Two of these posts hold each folding handle on the ends of a 125 kg contactor. The handles steer the unit on its hoist, but must survive someone lifting by them.

Measure from the end plate's outer face. The post stands on that face, over a 6.2 mm hole through 9.4 mm of steel; there is room for a nut behind. The handle is bent from 8 mm round rod and turns on a 3 x 14 mm spring pin, whose horizontal axis is 11 mm out. Its rod runs on 8 mm past the axis. The handle either hangs down flat or stands straight out, and the post must stop it in both positions.

Worst case is half the weight on one handle, so 310 N upward on each post, 39 mm from the plate and 28 mm from the pin. Indoors, touched by hand. 2,000 a year.

A round post with its own stud can be turned in one piece from bar; only the slot and pin hole are then milled and drilled. It is chromed, as hands touch it.

The load tips the post about the rim of its 14 mm foot. That pulls the M6 stud with 310 x 39 / 7 = 1,730 N, or 86 MPa over 20.1 mm², which is light for 42CrMo4. The stud is 18 mm long, enough for the plate and a locking nut.

An 8.2 mm slot takes the 8 mm rod. Its floor is 7 mm from the plate, exactly one rod radius behind the pin, so the hanging handle rests against it. Above, a deeper pocket goes down to 2 mm from the plate and lets the rod's tail swing in. The pocket's round lower end lies 4 mm under the axis and carries the tail when the handle stands out, on average about 6 mm behind the pin: 310 x 28 / 6 = 1,450 N. So both stops are cut into the post itself.

The part in CadQuery (millimetres):

```python
"""Handle post."""

import cadquery as cq

HANDLE_D = 8
HANDLE_TAIL = 8
POST_D, POST_L, POST_PIVOT = 14, 17, 11
POST_STUD = 18
POST_SLOT = HANDLE_D + 0.2
POST_BACK = POST_PIVOT - HANDLE_TAIL - 1
HANDLE_PIN = 3


def post_bar():
    r = POST_D / 2
    return (
        cq.Workplane("XZ")
        .polyline([(-POST_STUD, 0), (-POST_STUD, 2.4), (0.6 - POST_STUD, 3), (0, 3), (0, r), (POST_L - 1, r), (POST_L, r - 1), (POST_L, 0)])
        .close()
        .revolve(360, (0, 0, 0), (1, 0, 0))
    )


leg = HANDLE_D / 2
fork = (
    cq.Workplane("XY", origin=(POST_PIVOT - leg, 0, 0))
    .box(POST_L, POST_SLOT, POST_D, centered=(False, True, True))  # its floor stops the folded handle
)
tail_slot = (
    cq.Workplane("YZ", origin=(POST_BACK, 0, POST_D - leg))
    .slot2D(2 * POST_D, POST_SLOT, 90)  # its round end takes the tail of the lifted handle
    .extrude(POST_L)
)
pin_hole = (
    cq.Workplane("XZ", origin=(POST_PIVOT, 0, 0))
    .circle(HANDLE_PIN / 2)
    .extrude(POST_D, both=True)
)

result = post_bar().cut(fork).cut(tail_slot).cut(pin_hole)
```
